- Purpose: the hand screw that locks and frees the legs of a folding light stand.
- It runs in an M5 nut held in the slider, 3.5 to 8.2 mm behind the outer face of the slider's boss.
- Locked, its tip bears on a steel plate 11.8 mm behind that face. The grip must not touch the boss then, or it can't tighten further as the brake wears.
- Torque: 0.6 N m by hand, at times 0.65 N m on a slippery floor.
- Leg braces pass on both sides, 24 mm from the screw's axis where the grip begins.
- Indoor use, at every set-up and packing.
- One per stand, 100,000 a year.

A bought M5 × 16 hexagon bolt gives a steel thread and tip, and PA6-GF30 is moulded over its head. With 2.5 mm of plastic under the head, 13.5 mm of screw stands out. When locked, that leaves 1.7 mm between grip and boss for wear.

Two wings span 30 mm, well inside the braces. Fingers at about 12 mm radius need some 25 N each for 0.6 N m. The wings are 9 mm thick and 12 mm high, which is comfortable to press but too thick to mould solid. Cores from the underside leave walls of about 2.5 mm.

A 7 mm hole from the front reaches the bolt's head and cores the hub. It is narrower than the 8 mm hexagon, so plastic still lies over the head's rim and keeps it in.

The part in CadQuery (millimetres):

```python
"""Thumb knob. Z runs outward along the screw from the grip's underside, which is 1.7 mm outside the boss's face when locked."""

from math import cos, radians, sqrt, tan
import cadquery as cq

DRAFT = 0.5
M5_NUT = (5, 8, 4.7)
M5_HEAD = 3.5
THUMB_D, THUMB_H, THUMB_T = 14, 12, 9
THUMB_SPAN = 30  # over both wings
NUT_DEPTH = 2.5


def cored(d, z_narrow, z_wide):
    """A drafted hole on the z axis, of diameter d at its narrow end."""
    wide = d / 2 + abs(z_wide - z_narrow) * tan(radians(DRAFT))
    return (
        cq.Workplane("XZ")
        .polyline([(0, z_narrow), (d / 2, z_narrow), (wide, z_wide), (0, z_wide)])
        .close()
        .revolve(360, (0, 0, 0), (0, 1, 0))
    )


r, t = THUMB_D / 2, THUMB_T / 2
tip = THUMB_SPAN / 2
wing = tip - t  # centre of a wing's round end
root = sqrt(r**2 - t**2)  # where the wings meet the round body

knob = (
    cq.Workplane("XY")
    .moveTo(root, -t)
    .lineTo(wing, -t)
    .threePointArc((tip, 0), (wing, t))
    .lineTo(root, t)
    .threePointArc((0, r), (-root, t))
    .lineTo(-wing, t)
    .threePointArc((-tip, 0), (-wing, -t))
    .lineTo(-root, -t)
    .threePointArc((0, -r), (root, -t))
    .close()
    .extrude(THUMB_H, taper=1)
)

cores = (
    cq.Workplane("XY")
    .rarray(THUMB_SPAN - THUMB_T - 1.5, 1, 2, 1)
    .slot2D(5.5, THUMB_T - 5)
    .extrude(THUMB_H - 2.5, taper=1)
)

bolt = (
    cq.Workplane("XY", origin=(0, 0, NUT_DEPTH))
    .polygon(6, M5_NUT[1] / cos(radians(30)))
    .extrude(M5_HEAD)
    .union(cq.Workplane("XY").circle(M5_NUT[0] / 2).extrude(NUT_DEPTH))
)

result = knob.cut(cores).cut(cored(7, NUT_DEPTH + M5_HEAD, THUMB_H)).cut(bolt)
```
